- A robot's cargo floor is lifted by a fingertip through a 25 mm hole. This part closes that hole from below, so that a spill can't run through onto the electrics.
- Datum: the underside of the floor, a flat ABS sheet 3 mm thick, and the hole's axis.
- The fingertip must be able to curl under the floor's edge on any side of the hole.
- Below, leads cross 17.8 mm under the datum. To the rear, the opening under the floor ends 32 mm from the axis, at the ledge on which the floor lies.
- Nothing may stand above the floor.
- Load: only the liquid in it. The finger pulls on the floor itself.
- Indoors; wiped clean after a spill.
- Twenty a year.

The finger needs room under the floor, wider than the hole. The cup is therefore 35 mm inside, which leaves 5 mm of floor to hook all round the 25 mm hole, and 12 mm deep for the fingertip. With its 2 mm bottom it ends 14 mm under the floor, 3.8 mm above the leads.

A flat flange, 52 mm across, gives an 8.5 mm wide band for glue against the floor's underside. It ends 26 mm from the axis, inside the 32 mm available. The glue carries nothing but the liquid, so no screws are needed, and they would only add places to leak.

Twenty a year don't justify a mould. It is printed from nylon powder, with 2 mm walls and flange. Printed nylon is slightly porous, so it is painted to hold water.

The model, in build123d:

```python
"""Finger well. A cup that is glued under the floor's hole: a fingertip hooks the floor, and nothing runs through."""

from build123d import *

THIN = 2
WELL_D = 35
WELL_DEPTH = 12
WELL_FLANGE_D = 52


def section(points):
    """Half a turned piece's section, from (radius, z) points."""
    with BuildSketch(Plane.XZ) as half:
        Polygon(*points, align=None)
    return half.sketch


r = WELL_D / 2
with BuildPart() as well:
    revolve(section([(0, -WELL_DEPTH), (0, -WELL_DEPTH - THIN), (r + THIN, -WELL_DEPTH - THIN), (r + THIN, -THIN), (WELL_FLANGE_D / 2, -THIN), (WELL_FLANGE_D / 2, 0),
                     (r, 0), (r, -WELL_DEPTH)]), Axis.Z)

result = well.part
```
